- The closing disc of an exhaust valve in an air motor. It opens and shuts about 450 times in every lift.
- Datum: the flat aluminium seat, with a 12 mm throat.
- It is carried by a 7 mm aluminium stem whose end is level with the seat when shut, and which is tapped M4.
- It lifts 3 mm from the seat.
- Shut, it has up to 7.9 bar behind it and must seal without a separate ring.
- At the end of each return stroke its back strikes a flat aluminium wall, which pushes it shut. Nothing hard may stand out there.
- Dry shop air with a trace of oil.
- 1,500 a year.

A disc that strikes metal twice in each cycle and still has to seal should be tough and slightly yielding, so it is acetal. It is faced and parted from 16 mm rod, with no mould to pay for.

At 16 mm across it overlaps the 12 mm throat by 2 mm all round. Air at 7.9 bar presses it down with about 89 N, or 1 MPa on that ring, enough to close a flat face without damaging it.

It is 5 mm thick. A 4.5 mm hole with a 90 degree countersink, 9.6 mm wide, takes an M4 countersunk screw into the stem. The cone centres the disc, and its width lets the head sink below the back, so plastic and not steel meets the wall. About 2.4 mm of acetal is left under the cone to hold the screw's pull.

The model, in CadQuery:

```python
"""Shuttle. Air holds it on its seat during the working stroke"""

import cadquery as cq

SHUTTLE_D = 16
SHUTTLE_HEAD = 5
SHUTTLE_SINK = 9.6

shuttle = (
    cq.Workplane("XY")
    .circle(SHUTTLE_D / 2)
    .extrude(SHUTTLE_HEAD)
    .faces(">Z")
    .workplane()
    .cskHole(4.5, SHUTTLE_SINK, 90)
)

result = shuttle
```
